In a sweeping robot a roller throws dirt rearward into a lift-out bin; this part backs the gasket round the bin's mouth and keeps dirt from the roller's belt. Datum: deck top below the roller's axis, x forward, y left. The axis is at z 13.5; the brush is 24 mm across over y ±50, with 16 mm flanges beyond, and the belt runs at y −55.5. End plates stand at y ±60, a sill 10 mm high at x −21 to −16, a front wall at x 13 and a cover at z 30. The bin's 45° face, rising forward through x −14, z 23, has a 14 × 100 mm mouth. The 6 mm foam between is squeezed to 4.2 mm and pushes with 5 N. The deck is open over x −16 to 13 and y ±59. From below, a belt wall at y −51 to −53 reaches z 13.4, and at the left a ledge at x 10.8 to 13 lies at z −5. 100 a year.

The foam pushes square to a 45° face, so its 5 N drives the frame forward and down by 3.5 N each way. The shape uses that push to hold itself, without screws.

A sloping plate, 2.8 mm thick, carries the foam round an 18 × 102 mm window, larger than the bin's mouth. The room for the brush thins it to 1 mm along the window's upper edge. From it two fins, 2 mm thick, run forward at y ±51 to 53 and come up against the front wall. The right fin continues the belt wall upward. The left one has a leg that goes down through the deck to the ledge. At both ends a toe hooks 3 mm down in front of the sill.

The roller passes through a 19 mm tunnel, 1.5 mm clear of its flanges, and the brush has 0.8 mm. That is as drawn, with the fins 0.5 mm short of the front wall. Once the foam has pushed them up to it, the flanges keep 1 mm and the brush 0.7 mm, and the foam is 4.6 mm thick. The frame is 119 mm long, 0.5 mm short of each end plate.

Plate, fins, leg and hooks in one piece suit sintered PA12, which needs no supports and no mould.

The model, in build123d:

```python
"""Inlet frame. Backs the inlet gasket between the end plates, and walls the belt off above the roller's axis.

x is measured from the robot's centre, so the roller's axis is at x 40, not 0 as in the brief; y and z are the brief's."""

import math
from build123d import *

SIDES = (1, -1)
SHEET_PLAY = 0.5  # beside a face of cast sheet, whose thickness strays by a tenth
DISC_T = 5
LAYER = 8
ROLLER_X, ROLLER_H, ROLLER_D = 40, 13.5, 24
HOUSING_X, HOUSING_Y, SILL_T, SILL_H, SLOPE = (19, 61), 68, 6, 10, 20
INNER_Y = HOUSING_Y - LAYER
STACK_H = SILL_T + 3 * LAYER
THROAT_X = (24, 53)
TAB_PLAY = 0.4
SILL_W = 5
FRAME_W = 4
FLANGE_D = 16
PARTITION = (51, 53)
ROLLER_TUNNEL_D, SEAT_PLAY = FLANGE_D + 3, 0.2  # round the roller's flanges, and under the inlet frame's fins
GASKET_RIM = 5
CUT = Mode.SUBTRACT
SLOPE_L = SLOPE * math.sqrt(2)
SLOPE_PLANE = Plane((HOUSING_X[0] + SLOPE / 2, 0, SILL_H + SLOPE / 2), x_dir=(1, 0, 1), z_dir=(-1, 0, 1))


def block(x, y, z, mode=Mode.ADD):
    with Locations((min(x), min(y), min(z))):
        Box(*(abs(b - a) for a, b in (x, y, z)), align=Align.MIN, mode=mode)


def across(sketch, y0, y1, mode=Mode.ADD):
    """Extrudes a side view, drawn in x and z, along y."""
    extrude(Plane.XZ.offset(-y0) * sketch, y1 - y0, dir=(0, 1, 0), mode=mode)


def polygon(points):
    with BuildSketch() as s:
        with BuildLine():
            Polyline(*points, close=True)
        make_face()
    return s.sketch


rear, top, half, front, axis = HOUSING_X[0], STACK_H - TAB_PLAY, INNER_Y - SHEET_PLAY, THROAT_X[1] - SHEET_PLAY, ROLLER_H + SEAT_PLAY / 2
back, toe = lambda z: (rear + FRAME_W + z - SILL_H, z), rear + SILL_W + SHEET_PLAY
with BuildPart() as p:
    across(polygon([(rear, SILL_H), back(SILL_H), back(top), (rear + top - SILL_H, top)]), -half, half)
    with Locations(SLOPE_PLANE):
        Box(SLOPE_L - 2 * GASKET_RIM, 2 * PARTITION[0], 4 * FRAME_W, mode=CUT)
    for s in SIDES:
        across(polygon([back(axis), (front, axis), (front, top), back(top)]), s * PARTITION[0], s * PARTITION[1])
        across(polygon([back(SILL_H), (toe, SILL_H), (toe, SILL_H - 3), (toe + 2, SILL_H - 3), back(toe + 2 - rear - FRAME_W + SILL_H)]), s * (PARTITION[1] + 0.5), s * half)  # hooks over the sill
    block((ROLLER_X + ROLLER_TUNNEL_D / 2, front), PARTITION, (SEAT_PLAY - DISC_T, axis))  # the left fin's leg stands on the ledge below the deck, as the right fin does on the belt wall
    with Locations((ROLLER_X, 0, ROLLER_H)):
        Cylinder(ROLLER_D / 2 + 0.8, 2 * PARTITION[0], rotation=(90, 0, 0), mode=CUT)
        Cylinder(ROLLER_TUNNEL_D / 2, 2 * INNER_Y, rotation=(90, 0, 0), mode=CUT)

result = p.part
```
